- Job: insulate the upper live arm of a 12 kV breaker pole and cover the pole's head, in air. It must help withstand 75 kV impulse.
- Distances are from the pole's upright axis, heights from the arm's axis.
- The arm is 42 mm across up to 112 mm, then narrows to 35 mm; its tip is at 308 mm. The truck's contact grips the last 15 mm, and at most 25 mm may be bare.
- The epoxy housing offers an upright seat at 75 mm, in a recess 86 mm wide from 101 to 4 mm below the arm, with lower corners of 17 mm radius, and 101 mm wide above that. Its level head seat is 40 mm above the arm, also 101 mm wide, round behind the axis, with a rim 8 mm high.
- A resin bushing round the arm narrows from 60 mm at the seat to 56 mm at 94 mm.
- Sealant needs a gap of 3 mm or more round the edges.
- The hood slides on along the arm; 3,000 a year.

Tube, front plate and head plate are one epoxy casting, so no joint lies open near the live arm. Epoxy also expands with the housing it is bonded to. Pressure gelation suits the shape and 3,000 a year.

The tube ends at 292 mm. That leaves 16 mm bare, 1 mm more than the contact grips.

Its bore narrows from 51 to 40 mm over 174 mm, 1.8 degrees a side, so the core pulls out through the root. The outside follows from 61 to 50 mm and keeps the wall at 5 mm. At the mouth 2.5 mm stays free round the arm. At the root the bore flares to 68 mm and clears the bushing by at least 2 mm.

The front plate is 5 mm thick, 80 mm wide below and 90 mm above. This leaves sealant gaps of 3 and 5.5 mm. The head plate is 6 mm thick, so its top stays 2 mm below the housing's rim.

The part in CadQuery (millimetres):

```python
"""Hood. The arm points along -X from the pole's upright axis; Z counts from the pole's foot, with the arm's axis at UPPER_Z, 482."""

import cadquery as cq

LOWER_Z, ARM_PITCH = 207, 275
UPPER_Z = LOWER_Z + ARM_PITCH
LEDGE = 75
SHROUD_Z = 473
ROOF_Z = 522
POCKET_W, POCKET_Z, POCKET_R, POCKET_WALL = 96, 376, 22, 5
ARM_D = 35
HOOD_W, HOOD_T, HOOD_TOP, BEAD = 90, 5, 528, 3
HOOD_OUT = [(78, LEDGE + HOOD_T), (61, 118, 80), (50, 292, 3)]
HOOD_IN = [(68, LEDGE), (51, 118, 80), (ARM_D + 5, 292)]


def outline(rows):
    """A face through the rows' corners, rounded where a row gives a radius."""
    points = [row[:2] for row in rows]
    face = cq.Sketch().polygon(points + points[:1])
    for u, v, radius in (row for row in rows if len(row) == 3):
        face = face.vertices(cq.NearestToPointSelector((u, v, 0))).fillet(radius).reset()
    return face


def turned(outside):
    """A solid turned about the upper arm's axis, from rows of diameter and reach."""
    rows = [(-reach, d / 2, *rest) for d, reach, *rest in outside]
    rows += [(-outside[-1][1], 0), (-outside[0][1], 0)]
    return (
        cq.Workplane("XZ", origin=(0, 0, UPPER_Z))
        .placeSketch(outline(rows))
        .revolve(360, (0, 0, 0), (-1, 0, 0))
    )


def dee(width, reach):
    """Plan of the head plate: round behind the pole's axis, square toward the arm."""
    return (
        cq.Workplane("XY", origin=(0, 0, ROOF_Z))
        .moveTo(0, width / 2)
        .lineTo(-reach, width / 2)
        .lineTo(-reach, -width / 2)
        .lineTo(0, -width / 2)
        .threePointArc((width / 2, 0), (0, width / 2))
        .close()
    )


def apron(width, inset):
    """Face of the front plate: narrow in the lower part of the recess, of the given width above."""
    half, low, step = POCKET_W / 2 - inset, POCKET_Z + inset, SHROUD_Z + inset
    side = [(half, low, POCKET_R - inset), (half, step), (width / 2, step), (width / 2, ROOF_Z)]
    return outline(side + [(-u, *rest) for u, *rest in side[::-1]])


roof = (
    dee(HOOD_W, LEDGE + HOOD_T)
    .extrude(HOOD_TOP - ROOF_Z)
    .faces(">Z")
    .edges("<X")
    .fillet(3)
)
front = (
    cq.Workplane("YZ", origin=(-(LEDGE + HOOD_T), 0, 0))
    .placeSketch(apron(HOOD_W, POCKET_WALL + BEAD))
    .extrude(HOOD_T)
)

result = roof.union(front).union(turned(HOOD_OUT)).cut(turned(HOOD_IN))
```
